- A felling head tilts on this pin in its frame, through 125° at 80°/s.
- Distances from the middle, the same on both sides. Frame: bores of 50, from 215 to 245. Head: bosses from 104 to 214, each with a 50 mm bronze bush 40 long at either end.
- On one outer face the frame takes a standard 6 mm keeper plate, its inner edge 18.1 from the pin's axis.
- Grease must reach all four bushes through M10 × 1 nipples, 10.5 high, in the pin's ends.
- Worst load: two tilt cylinders at 39 kN each, plus head and stem, 87 kN in all.
- Branches and stems scrape past both ends. 40 a year.

One pin through both sides keeps the two pivots in line. It must stand still in the frame, so that only the bushes wear. A slot 6.5 wide and 7 deep near one end takes the keeper, beyond the loaded length.

Each boss passes on 44 kN, with its middle 71 mm from the middle of the frame's bore: 3.1 kN m. On a 50 mm pin that is 255 MPa. 42CrMo4 carries it, and takes induction hardening for the bushes. The pin is turned, hardened and ground to 49.9, 502 long.

A 9 mm drilling from each end leads grease to a 4 mm outlet at 165, in the gap between each boss's two bushes. Both nipples sit in wells 20 wide and 14 deep, where nothing can shear them off.

The part in CadQuery (millimetres):

```python
"""Head pivot pin."""

import math
import cadquery as cq

PIN_PLAY = 0.1
PIN_KEEPER = 6
SLOT_DEEP, SLOT_WIDE, SLOT_CORNER, LOCKED_END = 7, PIN_KEEPER + 0.5, 0.5, 12  # a locked pin's slot, and from lug to that end
NIPPLE_D, NIPPLE_PITCH, NIPPLE_TAP, WELL_D, WELL_DEEP = 10, 1, 8, 20, 14
GREASE_WAY, GREASE_OUTLET, GREASE_PAST, DRILL_POINT = NIPPLE_D - NIPPLE_PITCH, 4, 5, 140

COLLAR = 15
TILT_FRAME_INSIDE = 215
TILT_FRAME_PLATE = 15
PIN_D = 50
GRIP = 2 * (TILT_FRAME_INSIDE + TILT_FRAME_PLATE + COLLAR)
OUTLET = 165  # an outlet this far each side of the middle, each fed from its own end


def grease_way(deep):
    """The well, the nipple's thread and the drilling along the pin, down from z = 0."""
    well, thread, way, tapped_to = WELL_D / 2, NIPPLE_D / 2, GREASE_WAY / 2, WELL_DEEP + NIPPLE_TAP
    return (
        cq.Workplane("XZ")
        .lineTo(well + 0.5, 0)
        .lineTo(well, -0.5)
        .lineTo(well, -WELL_DEEP + SLOT_CORNER)
        .tangentArcPoint((well - SLOT_CORNER, -WELL_DEEP), relative=False)
        .lineTo(thread, -WELL_DEEP)
        .lineTo(thread, -tapped_to)
        .lineTo(way, -tapped_to)
        .lineTo(way, -deep)
        .lineTo(0, -deep - way / math.tan(math.radians(DRILL_POINT / 2)))
        .close()
        .revolve(360, (0, 0), (0, 1))
    )


# A ground pin about z = 0, drilled for grease
top, bottom = GRIP / 2 + LOCKED_END, -GRIP / 2
pin = (
    cq.Workplane("XY", origin=(0, 0, bottom))
    .circle((PIN_D - PIN_PLAY) / 2)
    .extrude(top - bottom)
    .edges("%CIRCLE")
    .chamfer(1)
)

# A keeper plate in the slot on its +X side stops it turning in its lugs, so that only the bushes wear
slot = (
    cq.Workplane("XY")
    .box(2 * SLOT_DEEP, PIN_D, SLOT_WIDE)
    .edges("|Y")
    .fillet(SLOT_CORNER)
    .translate((PIN_D / 2, 0, (GRIP + PIN_KEEPER) / 2))
)

# The drillings along the pin and the outlets across it
top_way = grease_way(top - OUTLET + GREASE_PAST).translate((0, 0, top))
bottom_way = (
    grease_way(-OUTLET - bottom + GREASE_PAST)
    .rotate((0, 0, 0), (1, 0, 0), 180)
    .translate((0, 0, bottom))
)
outlets = (
    cq.Workplane("XZ")
    .pushPoints([(0, -OUTLET), (0, OUTLET)])
    .circle(GREASE_OUTLET / 2)
    .extrude(-PIN_D)
)

result = pin.cut(slot).cut(top_way).cut(bottom_way).cut(outlets)
```
